- Two of these form the ball that holds a drone's camera and lets the user tilt it by hand, from level to at least 60° down.
- Datum (mm): the ball's centre; the camera looks along -x, the tilt axis is z.
- Camera module: sensor block 6.5 square, from x -2.5 to 1.0; lens neck 4.6 diameter to x -6.9; lens head 6.6 diameter beyond it, to -8.2. A ribbon 5.4 wide leaves at the back.
- Seats in the housing: round-ended slots 2.7 wide, from 6.4 to 7.6 out along the tilt axis on each side. The trunnions drop in from above, and fingers on the drone's body close the slots over them.
- Friction rings on the axis: 2.5 bore, 1.0 cord, to be squeezed to 0.8 against the seats.
- The housing's window is 11.8 wide.
- 400,000 a year.

The lens head is wider than its neck, so the module can't be pushed in from either end. The ball is therefore split through the lens's axis, and the module is laid in before it closes.

Both halves come from one ABS injection tool. Each has a 1.2 mm peg on one side and a 1.3 mm hole on the other, so a half turned over fits its twin.

The ball has a radius of 7.0 mm and walls of 1.2 mm. Its end is cut flat at 5.6 mm, which leaves the friction ring exactly 0.8 mm before the seat. The trunnion is 2.5 mm across and reaches 7.9 mm, right through the seat.

A dome round the lens ends flat at 6.9 mm, where the lens head rests. Ribs behind the sensor keep it from sliding back, with a gap between them for the ribbon.

The lens neck is 4.6 mm across and lies in a 4.8 mm bore. In a 4.6 mm bore, a neck slightly over size would keep the ball from closing. The glue that holds the module and the two halves takes up the play.

Dome and ribs stop the module only from sliding back. Forward, its sensor could move 1.0 mm before its corners meet the ball's wall, and only the glue prevents that, so the module must be held back against its stops until the glue has set.

CAD program (FreeCAD, mm):

```python
"""Camera half."""

import FreeCAD as App
import Part
from FreeCAD import Vector
from math import radians, tan

SIDES = (-1, 1)  # toward -y, toward +y
STOUT = 1.2
RIB = 1.0
BALL_R = 7.0
BALL_Y = 5.6
TRUNNION_D = 2.5
TRUNNION_Y = 7.9
DOME_X, DOME_R = 3.2, 4.9
LENS_NECK_D = 4.6
PLAY = 0.2  # of the lens neck in its bore, so that the ball closes
LENS_BACK = 6.9
SENSOR_W = 6.5
RIBBON_W = 5.4  # 17 ways at 0.3


def block(x0, x1, y0, y1, start, end):
    return Part.makeBox(x1 - x0, y1 - y0, end - start, Vector(x0, y0, start))


def post(at, d, start, end, draft=0.0):
    """A round post or hole, d across at start; with draft it narrows toward end."""
    base = Vector(at[0], at[1], start)
    height = end - start
    if not draft:
        return Part.makeCylinder(d / 2, height, base)
    return Part.makeCone(d / 2, d / 2 - height * tan(radians(draft)), height, base)


def ball(radius):
    return Part.makeSphere(radius, Vector(0, 0, 0), Vector(0, 0, 1), -90, 90, 360)


def ribbon_notch():
    return block(4, 9, -1.2, 1.2, -1, RIBBON_W / 2 + 0.3)


def make_camera_half():
    """Half of the camera's ball: the lens looks along -x, the trunnion points up. Two alike make the ball."""
    dome = ball(DOME_R)
    dome.Placement = App.Placement(Vector(-DOME_X, 0, 0), App.Rotation(Vector(0, 1, 0), 90))
    half = ball(BALL_R).fuse(dome).common(block(-9, 9, -9, 9, 0, BALL_Y))
    half = half.cut(ball(BALL_R - STOUT).common(block(-9, 9, -9, 9, -1, BALL_Y - STOUT)))

    half = half.fuse(post((0, 0), TRUNNION_D, BALL_Y, TRUNNION_Y - 0.3))
    half = half.fuse(post((0, 0), TRUNNION_D, TRUNNION_Y - 0.3, TRUNNION_Y, 45))

    inside = ball(BALL_R - RIB / 2).common(block(-9, 9, -9, 9, 0, BALL_Y - RIB / 2))
    for side in SIDES:  # ribs behind the sensor, with the ribbon's way between them
        y0, y1 = sorted((side * 1.2, side * 4))
        half = half.fuse(block(1.0, 1.0 + STOUT, y0, y1, SENSOR_W / 2 - 1.5, 6).common(inside))
        half = half.fuse(post((2.7, side * 4.3), 3.2, 0, 6, -0.6).common(inside))
    half = half.removeSplitter()

    half = half.fuse(post((2.7, 4.3), 1.2, -1.2, 0))  # peg and hole that locate the other half
    half = half.cut(post((2.7, -4.3), 1.3, 0, 1.5))
    half = half.cut(Part.makeCylinder((LENS_NECK_D + PLAY) / 2, 5, Vector(-4, 0, 0), Vector(-1, 0, 0)))
    half = half.cut(block(-9, -LENS_BACK, -5, 5, -1, 5))
    half = half.cut(ribbon_notch())
    return half.removeSplitter()


result = make_camera_half()
Part.show(result)
```
